A servo motor's power receptacle needs a housing on the flat top of the frame. Measure from the receptacle's axis; "ahead" is toward the output.

The receptacle has a 44.5 mm square flange with four 3.7 mm holes 34.9 mm apart. Behind the flange its body is 35.1 mm across and 7 mm deep, and its solder cups reach 13 mm. The frame has four M3 holes on the same square, each in a bare spot 7 mm across and 0.2 mm deep. A 25 mm lead hole is 4 mm behind the axis, and an earth screw with its lug is 25 mm ahead. Both must be covered.

Rubber gaskets, 1 mm thick and to be squeezed to 0.8 mm, seal both joints to IP44. The receptacle's shell must be earthed to the frame through this part, and the screws must not relax. Stay under 35 mm high. 2,000 a year.

Screws that clamp through rubber work loose, and rubber doesn't conduct. So four posts run the full height, and their bare ends touch frame and receptacle. The lower feet stand out 1.0 mm, which is 0.8 mm of gasket plus the 0.2 mm spot. The upper pads stand out 0.8 mm. They carry the screw load and set both gaskets' squeeze. The lower feet earth the box, and serrated washers under the screw heads cut through the receptacle's paint to earth its shell.

The box is 48 x 58 mm and sits 5 mm ahead of the axis, so that it covers both the lead hole and the earth lug. Its body is 25 mm high. That puts the flange 26.6 mm above the frame and leaves 13.6 mm under the solder cups for the leads to bend. A 36 mm opening clears the receptacle's body.

It is die-cast in A380 with 2.5 mm walls. The outside has 2° of draft, and the screw holes widen from 3.4 to 4.2 mm, so they come cast. It is painted all over except the posts' ends.

The model, in FreeCAD:

```python
"""Terminal box. The screws run down four posts. Their ends bear on the frame and the receptacle, which stops the gaskets' squeeze.
The bare feet earth the box; the screws and their serrated washers earth the receptacle's shell.
The origin is on the receptacle's axis, at the body's lower rim, 0.8 mm above the frame. Z points to the receptacle, and -Y is ahead."""

import math
import FreeCAD as App
import Part
from FreeCAD import Vector


def polar(r, angle, *z):
    return (r * math.cos(math.radians(angle)), r * math.sin(math.radians(angle)), *z)


def turned(point, angle):
    c, s = polar(1, angle)
    return (point[0] * c - point[1] * s, point[0] * s + point[1] * c, *point[2:])


def spaced(count, start=0):
    return [start + k * 360 / count for k in range(count)]


def rounded_wire(width, length, radius, center):
    """A rectangle with round corners, parallel to XY."""
    x, y = width / 2, length / 2
    a, b = x - radius, y - radius
    up = Vector(0, 0, 1)
    return Part.Wire([
        Part.makeLine(center + Vector(x, -b, 0), center + Vector(x, b, 0)),
        Part.makeCircle(radius, center + Vector(a, b, 0), up, 0, 90),
        Part.makeLine(center + Vector(a, y, 0), center + Vector(-a, y, 0)),
        Part.makeCircle(radius, center + Vector(-a, b, 0), up, 90, 180),
        Part.makeLine(center + Vector(-x, b, 0), center + Vector(-x, -b, 0)),
        Part.makeCircle(radius, center + Vector(-a, -b, 0), up, 180, 270),
        Part.makeLine(center + Vector(-a, -y, 0), center + Vector(a, -y, 0)),
        Part.makeCircle(radius, center + Vector(a, -b, 0), up, 270, 360),
    ])


def tapered_block(width, length, radius, center, height, taper):
    """A rounded block that narrows from center along Z; a negative height goes down."""
    inset = abs(height) * math.tan(math.radians(taper))
    start = rounded_wire(width, length, radius, center)
    end = rounded_wire(width - 2 * inset, length - 2 * inset, radius - inset, center + Vector(0, 0, height))
    return Part.makeLoft([start, end], True, True)


def fillet_top(shape, z, radius):
    return shape.makeFillet(radius, [e for e in shape.Edges if e.CenterOfMass.z > z - 0.01])


RUBBER_SET = 0.8
DRAFT = 1.5
SPOT_DEPTH = 0.2
POWER_HOLE_PITCH = 34.9
BOX_W, BOX_L, BOX_H, BOX_WALL, BOX_SHIFT, BOX_HOLE = 48, 58, 25, 2.5, 5, 36
BOX_POST = 8
BOX_FOOT_D = 6
POWER_SCREWS = [turned((POWER_HOLE_PITCH / 2,) * 2, a) for a in spaced(4)]

corner = (POWER_HOLE_PITCH - BOX_POST) / 2
hollow = tapered_block(BOX_W - 2 * BOX_WALL, BOX_L - 2 * BOX_WALL, 2, Vector(0, -BOX_SHIFT, 0), BOX_H - BOX_WALL, 2)
hollow = fillet_top(hollow, BOX_H - BOX_WALL, 0.8)
for y, length in ((corner + BOX_POST, 2 * BOX_POST), (-POWER_HOLE_PITCH / 2, BOX_POST)):
    for x in (corner + BOX_POST, -corner - BOX_POST):
        post = tapered_block(2 * BOX_POST, length, 3, Vector(x, y, BOX_H - BOX_WALL), -BOX_H, DRAFT)
        hollow = hollow.cut(post)

box = tapered_block(BOX_W, BOX_L, 4, Vector(0, -BOX_SHIFT, 0), BOX_H, 2)
box = fillet_top(box, BOX_H, 1)
box = box.cut(hollow)
box = box.cut(Part.makeCone(BOX_HOLE / 2 + 0.2, BOX_HOLE / 2, BOX_WALL, Vector(0, 0, BOX_H - BOX_WALL)))

foot_height = RUBBER_SET + SPOT_DEPTH
feet = []
holes = []
for x, y in POWER_SCREWS:
    feet.append(Part.makeCone(BOX_FOOT_D / 2 - 0.1, BOX_FOOT_D / 2, foot_height, Vector(x, y, -foot_height)))
    feet.append(Part.makeCone(BOX_FOOT_D / 2 + 0.1, BOX_FOOT_D / 2, RUBBER_SET, Vector(x, y, BOX_H)))
    holes.append(Part.makeCylinder(1.7, foot_height, Vector(x, y, -foot_height)))
    holes.append(Part.makeCone(1.7, 2.1, BOX_H + RUBBER_SET, Vector(x, y, 0)))
box = box.multiFuse(feet).removeSplitter()
for hole in holes:
    box = box.cut(hole)

result = box.removeSplitter()
Part.show(result)
```
